Behind the leaning board of a table-top drawing machine, one upright piece on the centre line has to hold the board at 15° from vertical. Measure from the corner where the board's rear face meets the table. The board has two upright mortises, 12.2 x 3.2 mm, centred 20 and 102 mm up its slope. A flat foot, 3 mm thick, lies on the table from 130 to 150 mm back, with a 10.2 x 3.2 mm slot centred at 140 mm. The board and all that hangs on it weigh less than 0.25 kg, centred about 180 mm up the slope. The customer fits the piece by hand and glues it to the board and the foot, and 300 are made a year.

The leaning weight presses the board against this piece, near the upper mortise, with only 0.25 x 9.81 x 180 x sin 15° / 102 = 1.1 N. Holding the angle matters more than strength, so one flat triangle of 3 mm plywood is enough, and the laser cuts the 15° into it.

Its front edge follows the board to 113 mm up the slope, which leaves 5 mm above the upper tenon. Its lower edge stands on the table and steps up 3 mm onto the foot. The step has 0.2 mm of play against the foot's inner edge.

A three-cornered window leaves bars 20 mm wide and saves weight; its corners have 6 mm radii. The two tenons for the board stand square to its slope, and the third points straight down. All are one ply deep with 0.5 mm lead-ins.

CAD program (build123d, mm):

```python
"""Rib."""

from math import cos, radians, sin, sqrt, tan
from build123d import *

PLY = 3  # the sheets are sorted by thickness, 2.9 to 3.1
FIT = 0.2  # a slot is so much wider than its tenon
LEAD_IN = 0.5
LEAN = 15
RIB_TENONS, RIB_TENON_L = (20, 102), 12  # centres up the slope, and length
RING_X = -60
RING_R = 90
RING_W = 20
TAIL_TENON_L = 10
BACK_CENTRE, BACK_R = (-1, 10), 103
TAIL_HEIGHT = 7  # of the tail's centre
RIB_BAR, WINDOW_CORNER = 20, 6
TAIL_X = RING_X - RING_R + RING_W  # the foot's inner edge


def polar(length, angle):
    return Vector(length * cos(radians(angle)), length * sin(radians(angle)))


def tenon(width):
    """One ply long from the origin along +x, with a lead-in at both corners."""
    with BuildSketch() as sketch:
        Rectangle(PLY, width, align=(Align.MIN, Align.CENTER))
        chamfer(sketch.vertices().group_by(Axis.X)[-1], LEAD_IN)
    return sketch.sketch


back, tail = Vector(BACK_CENTRE), Vector(TAIL_X, TAIL_HEIGHT)
slope = polar(1, 90 + LEAN)
top = slope * (back.dot(slope) + sqrt(BACK_R**2 - back.cross(slope).length ** 2))
# The hollow runs tangent from the round back into the top of the tail
crest = tail + Vector(0, RING_W)
span = crest - back
hollow_r = (span.length**2 - BACK_R**2) / (2 * (BACK_R - span.Y))
blend = back + (span + Vector(0, hollow_r)).normalized() * BACK_R
heel = (TAIL_X - sqrt(RING_W**2 - (TAIL_HEIGHT - PLY) ** 2), PLY)
with BuildSketch() as window:
    with Locations(back):
        Circle(BACK_R - RIB_BAR)
    with Locations((-RIB_BAR / cos(radians(LEAN)) - RIB_BAR * tan(radians(LEAN)), RIB_BAR)):
        Polygon((0, 0), slope * BACK_R, (-BACK_R, BACK_R), (-BACK_R, 0), align=None, mode=Mode.INTERSECT)
    fillet(window.vertices(), WINDOW_CORNER)
with BuildPart() as rib:
    with BuildSketch():
        with BuildLine():
            Polyline(heel, (TAIL_X + FIT, PLY), (TAIL_X + FIT, 0), (0, 0), top)
            RadiusArc(top, blend, -BACK_R)
            RadiusArc(blend, crest, hollow_r)
            RadiusArc(crest, heel, -RING_W)
        make_face()
        add(window.sketch, mode=Mode.SUBTRACT)
        with Locations(*[slope * height for height in RIB_TENONS]):
            add(tenon(RIB_TENON_L), rotation=LEAN)
        with Locations((TAIL_X - RING_W / 2, PLY)):
            add(tenon(TAIL_TENON_L), rotation=-90)
    extrude(amount=PLY)

result = rib.part
```
